A robot joint has a thin tube on its axis that leads the wires through and turns with the output flange. This part ties the tube to that flange.

- Datum z = 0 is the floor of a recess in the output flange, Ø40.4 and 5 mm deep. A coupling closes over the recess, so part and fasteners must stay below its rim.
- The floor has six M2 threads on a Ø32 circle, and a central Ø23 bore that goes 8 mm further down.
- The tube is Ø18.94 outside. It runs down through that bore, and its end lies at z = +2.5 mm. It must be concentric with the bore.
- A rubber bushing with a Ø21 flange sits on the tube's end and needs a flat face round it.
- Load: bearing drag and wire twist; take 0.2 N m.
- Dry interior, some grease. 600 a year.

The bore has to centre the tube and the recess leaves little height, so this is a flat disc with a short hub, turned from 6061 bar and drilled.

The disc is Ø40 and 2.5 mm thick. Its top is flush with the tube's end, which gives the bushing its flat face. M2 cap heads are 2 mm high, so they end 0.5 mm below the rim. Six Ø2.4 holes match the threads.

The hub is Ø22.95 and 6 mm long, and centres in the Ø23 bore with 0.05 mm of play. The Ø19 bore leaves 0.03 mm all round the tube for adhesive, over a length of 8.5 mm. That is about 500 mm² of bond. At 0.2 N m the bond carries 21 N, or 0.04 MPa, so the thin tube needs neither a thread nor a cross pin.

CAD program (build123d, mm):

```python
"""Large tube flange. The recess floor, z = 0 in the brief, lies at z = -72 here, and the brief's up is -z: the disc's top is at -74.5, the hub's end at -66."""

import math
from functools import cache
from build123d import *

PITCH = {2: 0.4, 2.5: 0.45, 3: 0.5, 4: 0.7, 5: 0.8, 6: 1, 8: 1.25, 12: 1.75}  # ISO 261
CLEAR = {2: 2.4, 2.5: 2.9, 3: 3.4, 4: 4.5, 5: 5.5, 6: 6.6, 8: 9}  # ISO 273, medium
WASHER = {3: (6, 0.5), 5: (9, 1)}  # ISO 10673, small series: diameter, thickness
PILOT_PLAY = 0.05
LEAD_IN = 0.4


class Module:
    """Sizes of a joint module: the wrist's first, then the large one's. z runs from the side port's axis toward the cap, x out of the port."""

    def __init__(j, name, of):
        j.name = name
        # Housing and cap
        j.barrel = of(80, 120)
        j.port = of(77, 115)
        j.blend = of(7, 9)
        j.nose = of(-44, -60)
        j.slant_z = of(31, 47)
        j.top = of(65, 89)
        j.crease = of(((-42, -40), (-5, -24), (35, -47)), ((-63, -54), (-7, -33), (48, -64)))
        j.cap_flat, j.cap_shift = of(68, 102), of(5, 7)
        j.wall, j.cap_wall = of(3, 4), of(2, 2.5)
        # Bayonet coupling
        j.seat, j.rim = of(42.5, 63.5), of(5, 6)
        j.face = of(-60, -77)
        j.register = of(72, 110)
        j.disc, j.gap, j.neck = of(6, 6.5), of(4.5, 5.5), of(52, 80)
        j.bolt, j.bolt_length = of(3, 5), of(12, 15)  # the port's lowest screw ends short of the gear
        j.bolt_circle, j.keyhole = of(62, 95), of(7, 10.5)
        j.stations = range(of(0, 9), 360, RIB_PITCH)
        j.bolts = [angle for angle in j.stations if angle % 180]  # none in line with the barrel: the wrist has two rows of five
        j.bolt_head_z = j.disc + WASHER[j.bolt][1]
        j.bolt_depth = j.bolt_length - j.bolt_head_z + 4 * PITCH[j.bolt]
        j.locator, j.locator_length = of(2.5, 3), of(5, 6)
        j.rings = of((9.5, 22.5, 34), (14, 35, 52))  # outer radii of the port's three rows of pockets
        j.rib, j.boss, j.pocket_depth = of(2.5, 3.5), of(7, 10), of(15.5, 23.5)
        j.window, j.seam = of(11, 13), of(52, 74)
        # Strain wave gear with its crossed roller bearing
        j.gear, j.ratio = of(14, 25), of(100, 120)
        j.rated, j.peak, j.speed = of(10, 87), of(34, 207), of(180, 150)
        j.gear_z = j.face + j.disc + j.gap
        j.output_z = j.gear_z - 0.5
        j.spline_z, j.front_z = of(-38, -49), of(-24, -29)
        j.rollers, j.cup, j.mesh = of(50, 72), of(35.6, 63.5), of(6, 10)
        j.gear_screw, j.gear_screws, j.gear_circle, j.gear_screw_length = of(3, 4), of(8, 12), of(64, 100), of(30, 45)
        j.output_circle, j.output_pilot, j.output_screw_length = of(42, 57), of(26, 44), of(12, 14)
        # Motor, shaft and bearing flanges
        j.stator, j.stack, j.stack_z, j.coil = of(50, 85), of(14, 30), of(-5, -10), of(4, 5.5)
        j.stator_bore, j.rotor_bore = of(35, 63), of(26, 51)
        j.torque, j.amps, j.rpm = of(0.42, 1.4), of(4.4, 10), of(3800, 3000)
        j.rear_bore = j.stator - of(2.5, 3)
        j.lead_radius, j.lead_window = of(21, 36), of(20.5, 36.5)
        j.shoulder = j.front_z + of(3, 4)
        j.floor = of(19, 31)
        j.journal, j.bearing, j.bearing_width = of(17, 30), of(26, 42), of(5, 7)
        j.abutment, j.bearing_press = of(19.6, 33), of(0.012, 0.015)
        j.washer_room, j.washer_newtons = of(0.6, 1), of(70, 200)  # the wave washer holds the shaft against the wave generator's thrust
        j.seal, j.seal_width = of(23, 37), of(3, 4)
        j.seal_z = j.front_z + 2
        j.front_bearing_z = j.seal_z + j.seal_width + 1
        j.rear_bearing_z = j.floor - of(3, 4)
        j.web_z = j.floor + of(4, 6)
        j.tail, j.shaft_bore, j.bush_seat = j.journal - 1, of(12, 23), of(13, 24)
        j.key, j.key_length = of(2, 3), of(6, 10)
        j.generator_z = j.front_z - j.mesh - 3
        j.rear, j.rear_room = of(68, 104), of(54, 86)
        j.rear_screw, j.rear_screw_length = of(3, 4), of(22, 30)
        j.post_circle = of(61, 95)
        j.notch = of(29, 45.5)  # radius at which the wire way begins
        # Pin brake
        j.hub, j.hub_flange, j.lining = of(22, 36), of(1.2, 1.5), of(30, 48)
        j.ring, j.ring_thick, j.star = of(33.4, 52), of(1.52, 1.9), of(40, 62)
        j.spring_room, j.spring_free, j.spring_strip, j.spring_newtons = of(1.4, 2.5), of(3, 5), of(0.25, 0.45), of(50, 210)
        j.pin, j.pin_radius = of(2.5, 4), of(18.7, 28.6)
        j.solenoid, j.solenoid_length, j.solenoid_nose = of(10, 14), of(12, 17), of(6, 8)
        j.brake_z = j.web_z + 0.5
        j.plate_z = of(32, 49)
        j.flange_z = j.plate_z - 0.5 - j.hub_flange
        j.star_z = j.flange_z - LINING - j.ring_thick
        j.spring_z = j.star_z - LINING - j.spring_room
        j.plate_top = j.plate_z + SUPPORT_SHEET
        # Encoders, wire tube and drive board
        j.encoder, j.encoder_z = of(26, 41), j.plate_z + 4
        j.tube, j.tube_wall, j.tube_flange, j.tube_circle = of(10, 19), of(1, 1.5), of(25, 40), of(19, 32)
        j.standoff = of(16, 20)
        j.board, j.board_z = of(69, 104), j.plate_top + j.standoff
        j.cap_boss_z = j.board_z + BOARD + CAP_STANDOFF
        j.tube_z = j.face + TUBE_SINK
        j.tube_length = j.encoder_z + 12 - j.tube_z
        j.encoder_seat, j.encoder_screw_z = j.hub - 2, j.encoder_z + ENCODER_STEP + ENCODER_TRACK + ENCODER_HUB / 2
        j.board_bore, j.bundle = j.tube + 1, of(3.6, 5.4)
        # Sockets on the drive board
        j.axial_x, j.port_x, j.sensor_y = of(-23, -32), of(12, 20), of(25, 36)
        j.phase_radius, j.hall_radius = j.lead_radius + 3, j.lead_radius + 2.5


RIB_PITCH = 30
SUPPORT_SHEET, BOARD, CAP_STANDOFF = 3.04, 1.6, 6
LINING = 0.91
ENCODER_TRACK, ENCODER_STEP, ENCODER_HUB = 2.5, 4, 5
TUBE_SINK, TUBE_DISC, TUBE_HUB = 2.5, 2.5, 6  # the heads of the tube flange's screws lie 0.5 under the coupling's face
TUBE_SCREWS = 6
LARGE = Module("Large", lambda wrist, large: large)
HANGING = (Align.CENTER, Align.CENTER, Align.MAX)


def polar(radius, degrees):
    return radius * math.cos(math.radians(degrees)), radius * math.sin(math.radians(degrees))


def circle_of(diameter, count, start=0):
    return [polar(diameter / 2, start + k * 360 / count) for k in range(count)]


def above(z):
    """A face that looks up; places on it are (x, y)."""
    return Plane.XY.offset(z)


def turned(*outline, mode=Mode.ADD):
    """Revolves an outline of corners (diameter, z) about z; a third number chamfers that corner."""
    spots, points = [Vector(c[0] / 2, c[1]) for c in outline], []
    for k, corner in enumerate(outline):
        here, neighbours = spots[k], (spots[k - 1], spots[(k + 1) % len(spots)])
        points += [here + (p - here).normalized() * corner[2] for p in neighbours] if len(corner) > 2 else [here]
    with BuildSketch(Plane.XZ) as section:
        Polygon(*[(p.X, p.Y) for p in points], align=None)
    revolve(section.sketch, Axis.Z, mode=mode)


def holes(face, places, diameter, depth):
    with Locations(face), Locations(*places):
        Cylinder(diameter / 2, depth, align=HANGING, mode=Mode.SUBTRACT)


@cache
def make_tube_flange(j):
    back, end, hub, bore = j.tube_z + TUBE_DISC, j.tube_z + TUBE_DISC + TUBE_HUB, j.tube + 4 - PILOT_PLAY, j.tube
    with BuildPart() as flange:
        turned((bore, j.tube_z), (j.tube_flange, j.tube_z), (j.tube_flange, back, 0.3), (hub, back), (hub, end, LEAD_IN), (bore, end, 0.3))
        holes(above(back), circle_of(j.tube_circle, TUBE_SCREWS), CLEAR[2], TUBE_DISC)
    return flange.part


result = make_tube_flange(LARGE)
```
